A belt turns the forearm's reducer from behind, and this hollow shaft links the two. Cables run through it inside a fixed tube, 22 mm across. We need 300 a year.

Datum: the joint with the reducer's input, with distances measured backwards.
- Reducer input: flange 64 mm across, with a 33 mm spigot 3 mm high and four M4 threads on a 54 mm circle. The reducer alone fixes the shaft lengthwise.
- A ball bearing, 40 × 52 × 7, lies from 92 to 99. It is pushed on from behind and must stop there.
- The shaft passes a 49 mm hole from 85 to 91.
- The belt pulley has a 40 mm bore, 11 mm deep, whose floor bears on the shaft's rear end. Its hub begins at 99, behind the bearing, and the belt's middle is at 121.

Torque is 2.6 Nm at up to 3,000 rpm, and belt pull about 200 N.

The cables set the bore: 27 mm leaves 2.5 mm all round the fixed tube. The bearing sets the outside at 40 mm. Between them is a 6.5 mm wall, far more than the load needs: 200 N acting 25.5 mm from the bearing is 5 Nm, about 1 MPa.

It is turned from C45, 110 mm long, and the 40 mm seat is ground to 40.005 mm so that the inner ring sits tight. One seat serves bearing and pulley. In front of it the shaft grows to 43 mm; this shoulder stops the bearing at 92 and still passes the 49 mm hole.

The front end is a flange, 64 × 6 mm, with a recess that centres on the reducer's spigot. Its four M4 screws go in from behind, and on their 54 mm circle the heads clear the shaft by 2 mm.

The pulley is held by four M3 screws in the rear end face. On a 33.5 mm circle they lie midway in the wall, with 1.7 mm of metal on each side.

The part in FreeCAD (millimetres):

```python
"""J4 shaft. z runs forward along its axis; the brief's datum, the joint with the reducer's input, is at z = 198, so a distance d behind it is z = 198 - d."""

import math
import FreeCAD as App
import Part
from FreeCAD import Vector

LEAD = 0.5  # lead-in chamfers
GROUND = 0.005  # on a ground shaft, under a bearing: k5
PITCH = {3: 0.5, 4: 0.7, 5: 0.8, 6: 1, 8: 1.25, 10: 1.5, 12: 1.75, 16: 2, 20: 2.5}
TAP_DRILL = {3: 2.5, 4: 3.3, 5: 4.2, 6: 5, 8: 6.8, 10: 8.5, 12: 10.2, 16: 14, 20: 17.5}
CLEARANCE = {3: 3.4, 4: 4.5, 5: 5.5, 6: 6.6, 8: 9, 10: 11, 12: 13.5, 16: 18, 20: 22}
DRILL_POINT = 140


def polar(radius, angle):
    return Vector(radius * math.cos(math.radians(angle)), radius * math.sin(math.radians(angle)), 0)


def circle_of(count, d, first=0):
    return [polar(d / 2, first + 360 * k / count) for k in range(count)]


def stepped(start, *steps, lead=LEAD, bore=False):
    """The (diameter, z) line through steps of (diameter, end), with a lead-in at both ends."""
    line = []
    begin = start
    for d, end in steps:
        line += [(d, begin), (d, end)]
        begin = end
    (d0, z0), (d1, z1) = line[0], line[-1]
    off = 2 * lead * (1 if bore else -1)
    return [(d0 + off, z0), (d0, z0 + lead), *line[1:-1], (d1, z1 - lead), (d1 + off, z1)]


J4_FACE = 236
BELT_FLOOR = 98
J4_BEARING, J4_BEARING_AT = (40, 52, 7), BELT_FLOOR + 1  # 6808 with C3 play, for two tight seats
J4_BELT_AT = 72  # the pulleys' outer faces
J4_SHAFT_BORE, J4_SHAFT_END, J4_SHAFT_FLANGE = 27, 88, J4_FACE - 38
J4_SHAFT = stepped(J4_SHAFT_END, (J4_BEARING[0] + GROUND, J4_BEARING_AT + J4_BEARING[2]), (43, J4_SHAFT_FLANGE - 6), (64, J4_SHAFT_FLANGE))
J4_SHAFT_PILOT = 33
J4_SHAFT_LINE = stepped(J4_SHAFT_END, (J4_SHAFT_BORE, J4_SHAFT_FLANGE - 4), (J4_SHAFT_PILOT, J4_SHAFT_FLANGE), bore=True)
J4_SHAFT_BOLTS = circle_of(4, 54, 45)  # M4
J4_PULLEY_BOLTS = circle_of(4, 33.5)  # M3 x 20


def spun(line):
    """The solid of revolution about z inside a closed line of (diameter, z)."""
    points = [Vector(d / 2, 0, z) for d, z in line]
    return Part.Face(Part.makePolygon(points + points[:1])).revolve(Vector(0, 0, 0), Vector(0, 0, 1), 360)


def cleared(d, head, face):
    """A clearance hole from z = head up through z = face."""
    return Part.makeCylinder(CLEARANCE[d] / 2, face + 0.5 - head, Vector(0, 0, head))


def tapped(d, length, head, face):
    """A tapped hole up from z = face, for a cap screw whose head bears at z = head."""
    thread = math.ceil(length - (face - head) + 2 * PITCH[d])
    end = face + thread + 2 * PITCH[d]
    drill = TAP_DRILL[d]
    point = drill / 2 / math.tan(math.radians(DRILL_POINT / 2))
    return spun([(0, face), (d, face), (d, face + thread), (drill, face + thread), (drill, end), (0, end + point)])


shaft = spun(J4_SHAFT + J4_SHAFT_LINE[::-1])

shaft_hole = cleared(4, J4_SHAFT_FLANGE - 6, J4_SHAFT_FLANGE)
pulley_hole = tapped(3, 20, J4_BELT_AT + 3.5, J4_SHAFT_END)
holes = [shaft_hole.translated(p) for p in J4_SHAFT_BOLTS]
holes += [pulley_hole.translated(p) for p in J4_PULLEY_BOLTS]

result = shaft.cut(holes)
Part.show(result)
```
